Staff open this door by hand to fill a robot with disinfectant; 100 are needed a year. It closes a shield-shaped opening, 128 mm wide, whose flanks of 240 mm radius run down to a 40 mm tip 135 mm below the point where they begin. The hinge is a 4 mm pin, 151 mm above that point and 10 mm behind the skin, between cheeks 126 mm apart; a rubber ring squeezed to 3 mm at each end holds the door wherever it is left, up to 100 degrees. Shut, it rests on the 2 mm wide rim of a filling pocket, 10 mm behind the skin. A U-shaped light lens, 100 mm wide and 112 mm high, is bonded in from behind. Nothing may stand out from the skin, and splashes must stay in the pocket.

Since nothing may stand out, the door lies 5 mm below the skin and is opened by a recessed pull: 30 x 15 mm, 14 mm deep, and undercut by 3.5 mm at its lower edge so that a finger can hook in.

The top edge is the hinge itself, a barrel 10 mm thick and 120 mm long, which leaves 3 mm at each end for the rubber rings. Its bore is 4.5 mm, so the rings and not the pin give the friction.

The skin is 3 mm, thickened to 5 mm at the edge that lands on the pocket's rim. Inside that edge a flange reaches 10 mm into the pocket and turns splashes back. Two ribs stiffen the wide upper part. The gap to the opening is 1.5 mm.

Undercut pull and cross-bored barrel would need slides in a mould, so the door is sintered in PA12, smoothed and painted.

The model, in FreeCAD:

```python
"""Door. In the door's plane: x across, y up the front, z out of the robot. Its top edge is the hinge's barrel."""

import math
import FreeCAD as App
import Part
from FreeCAD import Vector

DOOR_HALF = 64
DOOR_FLANK_R = 240
DOOR_TIP_R = 40
DOOR_RISE = 185
DOOR_GAP, DOOR_SUNK, DOOR_T, DOOR_RIM_T, DOOR_RIB = 1.5, 5, 3, 5, 10
U_OUTER = [(50, 12), (43, -38), (26, -83), (0, -100)]  # half of the lit U, in the door's plane
U_INNER = [(45, 12), (35, -34), (19, -72), (0, -84)]
PULL_V, PULL_W, PULL_H, PULL_DEEP, PULL_LIP, PULL_WALL = -115, 30, 15, 14, 4, 1.5  # the door's finger pull
HINGE_V = 151
HINGE_R = 5
FRICTION_SQUEEZED = 3
PIN_D = 4
HINGE_DEEP = DOOR_SUNK + HINGE_R


def block(xs, ys, zs):
    size = [abs(b - a) for a, b in (xs, ys, zs)]
    return Part.makeBox(*size, Vector(min(xs), min(ys), min(zs)))


def shield(grow, top):
    """The door's outline: straight sides, long flanks and a round tip."""
    drop = math.sqrt((DOOR_FLANK_R - DOOR_TIP_R) ** 2 - (DOOR_FLANK_R - DOOR_HALF) ** 2)
    tip, half = Vector(0, -drop, 0), DOOR_HALF + grow
    centre = Vector(DOOR_HALF - DOOR_FLANK_R, 0, 0)
    way = (tip - centre).normalize()
    meet = tip + way * (DOOR_TIP_R + grow)
    flank = centre + (way + Vector(1, 0, 0)).normalize() * (DOOR_FLANK_R + grow)
    r = 8
    bend = r - r * math.sqrt(0.5)
    edges = [
        Part.LineSegment(Vector(-half, 0, 0), Vector(-half, top - r, 0)),
        Part.Arc(Vector(-half, top - r, 0), Vector(-half + bend, top - bend, 0), Vector(-half + r, top, 0)),
        Part.LineSegment(Vector(-half + r, top, 0), Vector(half - r, top, 0)),
        Part.Arc(Vector(half - r, top, 0), Vector(half - bend, top - bend, 0), Vector(half, top - r, 0)),
        Part.LineSegment(Vector(half, top - r, 0), Vector(half, 0, 0)),
        Part.Arc(Vector(half, 0, 0), flank, meet),
        Part.Arc(meet, Vector(0, -drop - DOOR_TIP_R - grow, 0), Vector(-meet.x, meet.y, 0)),
        Part.Arc(Vector(-meet.x, meet.y, 0), Vector(-flank.x, flank.y, 0), Vector(-half, 0, 0)),
    ]
    return Part.Face(Part.Wire([e.toShape() for e in edges]))


def slot(width, height, v, z):
    """A slot across the door, centred at height v."""
    r = height / 2
    x = width / 2 - r
    edges = [
        Part.LineSegment(Vector(-x, v - r, z), Vector(x, v - r, z)),
        Part.Arc(Vector(x, v - r, z), Vector(x + r, v, z), Vector(x, v + r, z)),
        Part.LineSegment(Vector(x, v + r, z), Vector(-x, v + r, z)),
        Part.Arc(Vector(-x, v + r, z), Vector(-x - r, v, z), Vector(-x, v - r, z)),
    ]
    return Part.Face(Part.Wire([e.toShape() for e in edges]))


def lit_u(grow):
    curves = []
    for half in (U_OUTER, U_INNER):
        curve = Part.BSplineCurve()
        curve.interpolate([Vector(u, v, 0) for u, v in half + [(-u, v) for u, v in half[-2::-1]]])
        curves.append(curve.toShape())
    right, left = [
        Part.makeLine(Vector(side * U_OUTER[0][0], U_OUTER[0][1], 0), Vector(side * U_INNER[0][0], U_INNER[0][1], 0))
        for side in (1, -1)
    ]
    band = Part.Face(Part.Wire([curves[0], left, curves[1], right]))
    return band.makeOffset2D(grow)


BARREL = DOOR_HALF - 1 - FRICTION_SQUEEZED
HINGE = Vector(-BARREL, HINGE_V, -HINGE_DEEP)  # the barrel's left end

back, seat, top = -DOOR_SUNK - DOOR_T, -DOOR_SUNK - DOOR_RIM_T, HINGE_V - 14

door = shield(-DOOR_GAP, DOOR_RISE).translated(Vector(0, 0, seat)).extrude(Vector(0, 0, DOOR_RIM_T))
flange = shield(-DOOR_GAP - 4.5, top).translated(Vector(0, 0, seat)).extrude(Vector(0, 0, -DOOR_RIB))  # a flange that enters the well
door = door.fuse(flange).removeSplitter()
door = door.cut(shield(-DOOR_GAP - 7, top - 2.5).translated(Vector(0, 0, back)).extrude(Vector(0, 0, -20)))
door = door.cut(block((-DOOR_HALF, DOOR_HALF), (HINGE_V, DOOR_RISE), (seat, 0)))
door = door.fuse(Part.makeCylinder(HINGE_R, 2 * BARREL, HINGE, Vector(1, 0, 0))).removeSplitter()
door = door.cut(Part.makeCylinder((PIN_D + 0.5) / 2, 2 * BARREL, HINGE, Vector(1, 0, 0)))
for way in (-1, 1):
    door = door.cut(block((way * BARREL, way * DOOR_HALF), (HINGE_V - HINGE_R - 1, HINGE_V), (seat, 0)))  # room for a friction ring
    door = door.fuse(block((way * 38.5, way * 41.5), (24, top - 1), (seat - DOOR_RIB, back))).removeSplitter()  # rib

# the finger hooks down behind the pull's lower lip
pull_v, pull_w, pull_h = PULL_V - PULL_LIP / 2, PULL_W + 1, PULL_H + PULL_LIP
bottom = -DOOR_SUNK - PULL_DEEP
pull = slot(pull_w + 2 * PULL_WALL, pull_h + 2 * PULL_WALL, pull_v, back).extrude(Vector(0, 0, bottom - PULL_WALL - back))
door = door.fuse(pull).removeSplitter()
door = door.cut(slot(pull_w, pull_h, pull_v, back).extrude(Vector(0, 0, bottom - back)))
door = door.cut(slot(PULL_W, PULL_H, PULL_V - 0.5, 0).extrude(Vector(0, 0, back)))
door = door.cut(lit_u(0.25).extrude(Vector(0, 0, -20)))

result = door.removeSplitter()
Part.show(result)
```
